Every pulley in a cable machine runs on a ball bearing and is clamped by an M10 bolt, in most places between two steel cheeks. This part fills the space between the bearing and a cheek, one on each side.

- Bearing: 15 mm bore, 9 mm wide. Its inner ring is about 20 mm across at the face, and nothing may touch the seal or outer ring.
- Cheeks: 25.4 mm apart, with the bearing midway. In some places a tube of 15.9 mm outside diameter presses on this part instead of a cheek.
- Pulley, bearing and both spacers must slide in between the cheeks as one unit, with nothing to drop.
- It must centre the 15 mm bearing on the 10 mm bolt.
- Load: 360 N across the bolt, plus the bolt's clamping force.
- Dry rooms.
- Sixteen pulleys in each machine and 1,200 machines a year: 38,400 pieces.

At 38,400 a year a small round part with straight walls is best pressed from iron powder and sintered. It is then blackened and oiled against rust.

It has two steps. A spigot, 4 mm long and 15.01 mm in diameter, presses lightly into the bearing. That centres the bearing and keeps the spacer on the pulley while it is fitted. Two spigots leave 1 mm between them in the 9 mm ring, so they never meet. A lead-in at the tip starts the press.

The collar is 19 mm in diameter, so it bears on the inner ring only. It is 8 mm long: 9 + 2 × 8 = 25 mm, which slides into the 25.4 mm gap, and the bolt then draws the cheeks in.

The bore is 10.3 mm for the M10 bolt. The cross load on the spigot is 360 / (15 × 3.5) = 7 MPa.

The model, in CadQuery:

```python
"""Short spacer. Its spigot is pressed into the bearing, so that a pulley goes in between its cheeks as one piece."""

import cadquery as cq

BEARING_BORE = 15
SHORT_SPACER_D, SHORT_SPACER_BORE, SHORT_SPACER_L, SHORT_SPACER_SPIGOT = 19, 10.3, 8, 4


def turned(*points):
    """A solid of revolution about z, from the (radius, z) corners of its half section."""
    return cq.Workplane("XZ").polyline(points).close().revolve(360, (0, 0), (0, 1))


bore = SHORT_SPACER_BORE
seat = BEARING_BORE + 0.01
length = SHORT_SPACER_SPIGOT
flange_d = SHORT_SPACER_D
flange = SHORT_SPACER_L

r = seat / 2

result = turned((bore / 2, -length), (r - 0.6, -length), (r - 0.25, 0.5 - length), (r, 0.5 - length), (r, 0),
                (flange_d / 2, 0), (flange_d / 2, flange), (bore / 2, flange))
```
